Under a small quadcopter's frame, this cover carries the battery and a downward camera, 5 mm off the floor (mm; x sideways, y rearward, z up from the floor). It closes against the frame at z 22.2, where hexagon sockets 1.42 across flats and 3.4 deep wait at (±15.2, −24) and 1.4 mm screws pass up at (±20.5, 0) and (±17.2, 49); it also covers motor leads between the ducts, which have 26.9 radius bores about (±43, ±32). A pack of about 19 g, 22.8 wide with its underside at z 9.2, slides in from the tail to y −3, with runners 1 deep under it, 18.6 across their outsides, and must arrive centred for its contacts; a fingernail pulls it out from below. The contact plug, 4 high, hangs at y −4.9 with its underside at z 15 and must not drop. The camera has a 5 mm round lens and a 7 mm square base, at (0, −14.5). Every gram counts, and 100,000 are needed yearly.

Mass decides the material: PP at 0.8 mm weighs about three quarters of ABS at 0.9 mm (0.8 × 0.9 against 0.9 × 1.05), and it bends rather than cracks on a hard landing. Chin and tail are 0.9 mm. It is moulded over a core that forms the inside and the opening through the tail.

Two rails stand on the floor with their inner faces 18.9 mm apart. The pack's underside rides on their tops, and its runners pass between them with 0.15 mm a side, which centres the contacts. At the tail, the sill drops 2.5 mm between the rails to let a fingernail in.

A post rises to z 14.95, just under the plug. The lens is pressed into a sleeve with crush ribs, and fences beside the square base keep it from turning. Flat wings cover the motor leads between the ducts.

Two pegs hold the cover until the screws are in. Eight slots, 2 × 19 mm, vent the floor under the pack.

CAD program (build123d, mm):

```python
"""Belly cover."""

import math
from functools import cache
from build123d import *

WALL, BELLY_WALL, END_WALL = 0.9, 0.8, 0.9
DRAFT = 0.7
SLIP = 0.2  # play of a moulded seat, across
CRUSH, CRUSH_HALF, CRUSH_ANGLES = 0.2, 0.4, range(30, 360, 60)  # what crush ribs give up across, their half width and places
PEG = 1.5
PEG_LENGTH = 2.8
ROTOR_X, ROTOR_Y = 43, 32
BELLY_TOP, SPLIT, CHEEK_SEAM = 22.2, 28.8, 37
BORE_LOW, BORE_HIGH = 26.9, 27.5
BELLY_LOW, TAIL = 5, 56.5
LOWER_SIDE = ((-65.7, 39, 0), (-63, 27.4, 4.5), (-48, 25.8, 1.5), (-35, 13.6, 3), (-20, BELLY_LOW, 4), (52.5, BELLY_LOW, 2.5), (TAIL - 0.3, 12, 2), (TAIL + 0.3, 46, 0), (-65.7, 46, 0))
BEVEL_X, BEVEL_SLOPE, HULL_HALF = 11.5, 0.85, 14.55
LINING = 1
CLEAR = 1.6
BOSS_D = 3.2
WEB_POSTS, TAIL_POSTS = [(x, 0) for x in (20.5, -20.5)], [(x, 49) for x in (17.2, -17.2)]
BELLY_POSTS = WEB_POSTS + TAIL_POSTS
BULKHEAD_Y = -43.1
VIDEO_Y = -24
LATCH_Y = 46.6
TIE_X = 37
BELLY_PEGS = [(x, VIDEO_Y) for x in (-15.2, 15.2)]
VENTS, VENT = [(x, y) for x in (-6, -2, 2, 6) for y in (11, 33)], (2, 19)
FLOW_Y, FLOW_LENS, FLOW_BASE = -14.5, 5, 7
PACK_HALF = 11.4
PACK_FRONT = -3
PACK_LOW = 9.2
PACK_PLAY = 0.2
TRACK_HALF = 9.45
NAIL = 2.5
CONTACT = (7, 4)
CONTACT_Z = 17
BAY_WALL = -4.9


def slope(angle):
    return math.tan(math.radians(angle))


def box(x, y, z):
    """A block between two values on each axis."""
    x, y, z = sorted(x), sorted(y), sorted(z)
    return Solid.make_box(x[1] - x[0], y[1] - y[0], z[1] - z[0], Plane((x[0], y[0], z[0])))


def around(middle, size):
    return middle - size / 2, middle + size / 2


def rib(x, y, root, tip, draft=DRAFT, lead=0.0):
    """An upright block that has the sizes x and y at its tip, and grows toward its root; lead chamfers the tip."""
    more, way = abs(tip - root) * slope(draft), math.copysign(1, tip - root)
    base = Plane((sum(x) / 2, sum(y) / 2, root), (1, 0, 0), (0, 0, way))
    face = Face.make_rect(abs(x[1] - x[0]) + 2 * more, abs(y[1] - y[0]) + 2 * more, base)
    block = Solid.extrude_taper(face, (0, 0, tip - root), draft)
    return block.chamfer(lead, None, [e for e in block.edges() if abs(e.center().Z - tip) < 1e-3]) if lead else block


def post(at, d, root, tip, draft=DRAFT, lead=0.0):
    """An upright round that is d across at its tip, and grows toward its root; lead chamfers the tip."""
    way, r = math.copysign(1, tip - root), d / 2
    end = [(r, tip - way * lead), (r - lead, tip)] if lead else [(r, tip)]
    return turned([(0, root), (r + abs(tip - root) * slope(draft), root), *end, (0, tip)]).translate((*at, 0))


def bore(at, d, mouth, floor, lead=0.2):
    """An upright hole with a lead-in at its mouth."""
    way, r = math.copysign(1, floor - mouth), d / 2
    return turned([(0, mouth), (r + lead, mouth), (r, mouth + way * lead), (r, floor), (0, floor)]).translate((*at, 0))


def crush_ribs(d, mouth, floor):
    """Six pointed ribs in a seat, with a ramp at its mouth; a round that is d across flattens their tips."""
    tip, root, lean = (d - CRUSH) / 2, (d + SLIP) / 2 + 0.15, abs(floor - mouth) * slope(DRAFT) / 2
    section = lambda r, half, z: Wire.make_polygon([(r, -0.05, z), (root, -half, z), (root, half, z), (r, 0.05, z)])
    steps = [(root - 0.05, CRUSH_HALF - 0.2, mouth), (tip + lean, CRUSH_HALF - lean, mouth + math.copysign(0.7, floor - mouth)), (tip - lean, CRUSH_HALF + lean, floor)]
    return spun(Solid.make_loft([section(*step) for step in steps], ruled=True), *CRUSH_ANGLES)


def turned(points):
    """The solid that an outline of (radius, height) sweeps about z."""
    return Solid.revolve(Face(Wire.make_polygon([(r, 0, z) for r, z in points])), 360, Axis.Z)


def inset(points, depth):
    """An anticlockwise polygon with every side moved inward."""
    out = []
    for k, here in enumerate(map(Vector, points)):
        a, b = (here - Vector(points[k - 1])).normalized(), (Vector(points[(k + 1) % len(points)]) - here).normalized()
        out.append(here + Vector(-a.Y - b.Y, a.X + b.X) * (depth / (1 + a.dot(b))))
    return out


def blended(points, blends, plane):
    """A polygon with blended corners; a blend of None takes all that its neighbours leave."""
    points, edges, ends = [plane.from_local_coords(Vector(p)) for p in points], [], []
    for k, here in enumerate(points):
        before, after = points[k - 1] - here, points[(k + 1) % len(points)] - here
        blend = before.length - blends[k - 1] if blends[k] is None else blends[k]
        ends.append((here + before.normalized() * blend, here + after.normalized() * blend))
    for k, (start, end) in enumerate(ends):
        if (start - ends[k - 1][1]).length > 1e-6:
            edges.append(Edge.make_line(ends[k - 1][1], start))
        if (end - start).length > 1e-6:
            edges.append(Edge.make_bezier(start, points[k], end))
    return Wire(edges)


def both(*shapes):
    return [*shapes, *(s.mirror(Plane.YZ) for s in shapes)]


def spun(shape, *angles):
    return [shape.rotate(Axis.Z, a) for a in angles]


def side_outline(side, depth, x):
    blends = [max(b - depth / 2, b / 3) for *_, b in side]
    return blended(inset([p[:2] for p in side], depth), blends, Plane.YZ.offset(x))


@cache
def side_block(side, depth=0.0, reach=3.6):
    """The body as seen from the side, with bevelled edges."""
    x = BEVEL_X - 0.85 * depth  # the wall is a little thicker in the bevels
    low = depth + reach * BEVEL_SLOPE
    steps = [(low, -20), (low, -x - reach), (depth, -x), (depth, x), (low, x + reach), (low, 20)]
    return Solid.make_loft([side_outline(side, *s) for s in steps], ruled=True)


@cache
def hull(depth=0.0):
    """The body below the seams."""
    low = HULL_HALF - depth - CHEEK_SEAM * slope(DRAFT)
    return rib((-low, low), (-70, 70), CHEEK_SEAM + depth, 0) & side_block(LOWER_SIDE, depth)


def ring_x(y):
    """Half the body's width at y, to the middle of the duct walls."""
    return ROTOR_X - math.sqrt((BORE_HIGH + WALL / 2) ** 2 - (abs(y) - ROTOR_Y) ** 2)


def bay_opening():
    """The pack's way through the tail, and the notch that lets a fingernail in under it."""
    bay, sill = PACK_HALF + PACK_PLAY, PACK_LOW - 0.05
    return [rib((-bay, bay), (50, 60), BELLY_TOP + 1, sill), rib(around(0, 2 * TRACK_HALF - 0.06), (50, 60), PACK_LOW, sill - NAIL)]


@cache
def make_belly_cover():
    floor, sill = BELLY_LOW + BELLY_WALL, PACK_LOW - 0.05
    with BuildPart() as belly:
        add(hull() & box((-20, 20), (BULKHEAD_Y - LINING / 2, 80), (0, BELLY_TOP)))
        # flange: wings under the leads, and ears for the tail screws
        with BuildSketch(Plane.XY.offset(BELLY_TOP)):
            Rectangle(2 * TIE_X + WALL, 2 * ROTOR_Y)
            with Locations((0, (BULKHEAD_Y + LATCH_Y) / 2)):
                Rectangle(2 * ring_x(LATCH_Y), LATCH_Y - BULKHEAD_Y)
            with Locations(*TAIL_POSTS):
                Circle(BOSS_D / 2 + WALL + 0.4)
            with GridLocations(2 * ROTOR_X, 2 * ROTOR_Y, 2, 2):
                Circle(BORE_LOW + 0.3, mode=Mode.SUBTRACT)
        extrude(amount=-BELLY_WALL)
        add([hull(BELLY_WALL) & box((-20, 20), (FLOW_Y, LATCH_Y), (0, SPLIT)), hull(END_WALL)], mode=Mode.SUBTRACT)  # chin and tail are thicker
        # two rails carry the pack and guide its runners; a post keeps the contact plug from dropping
        add([r & hull(BELLY_WALL / 2) for r in both(rib((TRACK_HALF, TRACK_HALF + BELLY_WALL), (PACK_FRONT, 60), BELLY_LOW, sill))])
        add(rib(around(0, CONTACT[0] - 3), around(BAY_WALL, LINING), floor - 0.1, CONTACT_Z - CONTACT[1] / 2 - 0.05))
        add(bay_opening(), mode=Mode.SUBTRACT)
        # flow camera: sleeve, and a fence that clocks it
        add(post((0, FLOW_Y), FLOW_LENS + SLIP + 2 * WALL, floor - 0.1, floor + 2.4))
        add(both(rib((FLOW_BASE / 2 + 0.15, FLOW_BASE / 2 + 0.15 + WALL), around(FLOW_Y, 3), floor - 0.1, floor + 4), rib((FLOW_LENS / 2 + 0.5, FLOW_BASE / 2 + 0.5), around(FLOW_Y, 3), floor - 0.1, floor + 2.4)))
        add(bore((0, FLOW_Y), FLOW_LENS + SLIP, floor + 2.4, BELLY_LOW - 1), mode=Mode.SUBTRACT)
        add([r.translate((0, FLOW_Y, 0)) for r in crush_ribs(FLOW_LENS, floor + 2.2, BELLY_LOW + 0.4)])
        with BuildSketch(Plane.XY.offset(BELLY_LOW)):
            with Locations(*VENTS):
                SlotOverall(VENT[1], VENT[0], rotation=90)
        extrude(amount=BELLY_WALL, mode=Mode.SUBTRACT)
        add([post(at, PEG, BELLY_TOP - 0.1, BELLY_TOP + PEG_LENGTH, 0, 0.3) for at in BELLY_PEGS])
        add([post(at, CLEAR, BELLY_TOP - BELLY_WALL, BELLY_TOP, 0) for at in BELLY_POSTS], mode=Mode.SUBTRACT)
    return belly.part


result = make_belly_cover()
```
